In a robot's wrist, a 15-tooth pinion drives a cross shaft at right angles to it, at half its speed. You have the wheel on that shaft. All distances are along the shaft from the crossing point of the two axes.

The pinion has straight teeth of module 2, a 20 degree pressure angle and 6 mm face. Its teeth are 0.19 mm thicker than standard and rise 0.8 module above the pitch cone. The shaft is 12.01 mm and ends at 14 mm. A bearing's inner ring starts at 29 mm, with a 12 x 20 shim, nominally 0.5 mm, in front of it.

The cast room round the wheel is 65 mm across at its narrowest. The wheel carries 4.4 N m at peak in both directions, at 270 rpm, in oil. Yearly number: 1,500.

Half speed from a 15-tooth pinion means 30 teeth. They reach 61.4 mm across, which clears the 65 mm room. At the middle of the face the radius is 27.3 mm, so the tooth load is 4.4 / 0.0273, about 160 N. It reverses constantly, and I want a hard flank on a tough core: 16MnCr5, case-hardened.

The blank is turned, the teeth are milled, and the bore is ground after hardening. Tooth height matches the pinion's 0.8 module, and each tooth is thinned by 0.21 mm: 0.19 mm to make room for the pinion's thicker ones, and 0.02 mm for backlash.

About 5 mm of metal backs the teeth at their outer end. Behind it a 20 mm hub runs to 28.5 mm and meets the shim with its whole face. The bore of 11.985 mm gives a 0.025 mm press over 14.5 mm. At a friction of 0.12 that holds about 50 N m, so no key is needed.

The model, in CadQuery:

```python
"""Axis 5 bevel wheel."""

import math
import cadquery as cq


def polar(radius, angle, centre=(0, 0)):
    return (centre[0] + radius * math.cos(math.radians(angle)), centre[1] + radius * math.sin(math.radians(angle)))


HUB_PRESS = 0.025  # shaft over hole, for the thin hardened hubs of the wrist
TIGHT = 0.01  # the same for the rings of ball bearings: journals k5, seats N7
BACKLASH = 0.005  # half of what comes off each tooth for play, in a mesh that has been set
PRESSURE_ANGLE = 20
SHIM = 0.5  # picked from 0.1 to 1 in steps of 0.05, to set each preload, end play and mesh
JOURNAL_12 = 12 + TIGHT
GEAR_BORE = JOURNAL_12 - HUB_PRESS
BEVEL_TIP, BEVEL_ROOT = 0.8, 1.05  # stub teeth, times the module

# A straight bevel gear under its apex; back and hub_end are measured from the apex, and thick widens the teeth, times the module.
module, count, mate, face = 2, 30, 15, 6
back, hub, hub_end = 22, 20, 29 - SHIM
thick = -0.1


def flank(module, count, thinning, low, high):
    """(radius, half the tooth's angle) from root to tip of an involute tooth; low and high are its dedendum and addendum, times the module."""
    angle = math.radians(PRESSURE_ANGLE)
    pitch = module * count / 2
    base, root, tip = pitch * math.cos(angle), pitch - module * low, pitch + module * high
    half = (module * math.pi / 2 - thinning) / (2 * pitch) + math.tan(angle) - angle
    points = []
    for part in (0, 0.13, 0.33, 0.65, 1):
        r = root + part * (tip - root)
        a = math.acos(base / r)
        points.append((r, math.degrees(half - math.tan(a) + a)))
    return points


def tooth_gap(plane, module, count, thinning, low, high):
    """The gap between two teeth, centred on +x."""
    left = [polar(r, 180 / count - half) for r, half in flank(module, count, thinning, low, high)]
    right = [(x, -y) for x, y in left]
    return (
        cq.Workplane(plane)
        .moveTo(*right[0])
        .lineTo(*left[0])
        .spline(left[1:], includeCurrent=True)
        .threePointArc((left[-1][0] + module / 2, 0), right[-1])
        .spline(right[-2::-1], includeCurrent=True)
        .close()
        .val()
    )


# The pitch cone's angle, the heel's tip and root as (radius, z), and the toe's share of their distance from the apex.
cone, pitch = math.atan2(count, mate), module * count / 2
sin, cos = math.sin(cone), math.cos(cone)
tip, root = (
    (pitch + h * module * cos, -pitch / math.tan(cone) + h * module * sin)
    for h in (BEVEL_TIP, -BEVEL_ROOT - 0.1)
)
toe = 1 - face * sin / pitch
front = round(toe * root[1], 1)

# (radius, z) round the blank, from the bore at the toe to the bore at the back.
result = (
    cq.Workplane("XZ")
    .polyline([
        (GEAR_BORE / 2, front),
        (toe * root[0], front),
        (toe * tip[0], toe * tip[1]),
        tip,
        (tip[0], -back),
        (hub / 2, -back),
        (hub / 2, -hub_end),
        (GEAR_BORE / 2, -hub_end),
    ])
    .close()
    .revolve(360, (0, 0, 0), (0, 1, 0))
)

# The gap at the heel, centred on +x: that of the spur gear on the back cone.
back_cone = cq.Plane(origin=(0, 0, -pitch / (sin * cos)), xDir=(cos, 0, sin), normal=(-sin, 0, cos))
heel_gap = tooth_gap(back_cone, module, count / cos, 2 * BACKLASH - thick * module, BEVEL_ROOT, BEVEL_TIP + 0.1)
gap = cq.Workplane(obj=cq.Solid.makeLoft([heel_gap.scale(f) for f in (toe - 0.1, 1.25)], True))

for i in range(count):
    result = result.cut(gap.rotate((0, 0, 0), (0, 0, 1), (180 + 360 * i) / count))
```
